Soldered joints behind a 12-pin receptacle need protection from fingers and knocks on a rental stage. Millimetres from the receptacle's axis; depth runs back from the panel's front.
- The panel is 16 high and 2 thick. Two tabs on it give a flat seat 8.4 to one side of the axis, with M2 threads at ±6 in height and depth 3.2.
- Solder cups end at depth 8; ten wires bend round behind them.
- On the side away from the tabs, a plate's edge stands 8.5 from the axis. Motor wires enter between it and the panel.
- A 2.4 sleeve starts at depth 14, 4.3 from the axis on that same side, and leaves sideways behind the plate.
- It goes on last, from the tabs' side, and comes off without unsoldering.
- 400 a year; no press tools.

Since the wires are already in place when it goes on, the cover has to be open on one side. It is a three-walled tray: a back on the tabs, two long walls above and below the panel, and a shorter wall behind.

304 sheet of 0.6 mm is stiff enough against fingers at this size. It is laser-cut and bent up at an inside radius of 0.6 mm, so it needs no press tool. The back is 18.5 by 16 mm, which leaves 0.65 mm beside the panel and 7.4 mm behind the solder cups for the wires to turn.

The long walls are 16 mm deep and stop 1.5 mm short of the plate's edge. The rear wall is only 10 mm deep, so the sleeve leaves past its edge. A gap of 0.2 mm to the neighbouring bends keeps the corners free when it is folded. Two countersunk holes suit thin M2 heads.

CAD program (FreeCAD, mm):

```python
"""Connector cover. Its origin is in the outside of its back, at the front edge; the walls stand up along z."""

import FreeCAD as App
import Part
from FreeCAD import Vector

CLEARANCE = {2: 2.2, 2.5: 2.7, 2.6: 2.9, 3: 3.4}
SUNK_HEAD = 3                              # thin countersunk M2 screws
BOX_T = 0.6
BOX_L = 16
BOX_H = 18.5
BOX_DEPTH = 16
BOX_END = 10
BOX_SCREW_Y, BOX_SCREW_AT = 6, 3.2


def bent_strip(outside, inside, t, along):
    """A sheet bent at an inside radius of t, from the corners of its outside and inside lines."""
    points = outside + inside[::-1]
    strip = Part.Face(Part.makePolygon(points + points[:1])).extrude(along)
    for corners, radius in ((outside[1:-1], 2 * t), (inside[1:-1], t)):
        middles = [p + along * 0.5 for p in corners]
        bends = [e for e in strip.Edges
                 if any((e.CenterOfMass - m).Length < 1e-4 for m in middles)]
        strip = strip.makeFillet(radius, bends)
    return strip


BOX_GAP = 0.2                               # between the end flap and the bends of the walls

wall = BOX_H / 2
inner = wall - BOX_T
walls = bent_strip(
    [Vector(0, -wall, BOX_DEPTH), Vector(0, -wall, 0), Vector(0, wall, 0), Vector(0, wall, BOX_DEPTH)],
    [Vector(0, -inner, BOX_DEPTH), Vector(0, -inner, BOX_T), Vector(0, inner, BOX_T), Vector(0, inner, BOX_DEPTH)],
    BOX_T, Vector(BOX_L - 2 * BOX_T, 0, 0))

flap = BOX_H / 2 - 2 * BOX_T - BOX_GAP
end = BOX_L - BOX_T
end_flap = bent_strip(
    [Vector(BOX_L / 2, -flap, 0), Vector(BOX_L, -flap, 0), Vector(BOX_L, -flap, BOX_END)],
    [Vector(BOX_L / 2, -flap, BOX_T), Vector(end, -flap, BOX_T), Vector(end, -flap, BOX_END)],
    BOX_T, Vector(0, 2 * flap, 0))

cover = walls.fuse(end_flap).removeSplitter()

hole_r, head_r = CLEARANCE[2] / 2, SUNK_HEAD / 2
for i in (-1, 1):
    place = Vector(BOX_SCREW_AT, i * BOX_SCREW_Y, 0)
    cover = cover.cut(Part.makeCylinder(hole_r, BOX_T, place))
    cover = cover.cut(Part.makeCone(head_r, hole_r, head_r - hole_r, place))

result = cover
Part.show(result)
```
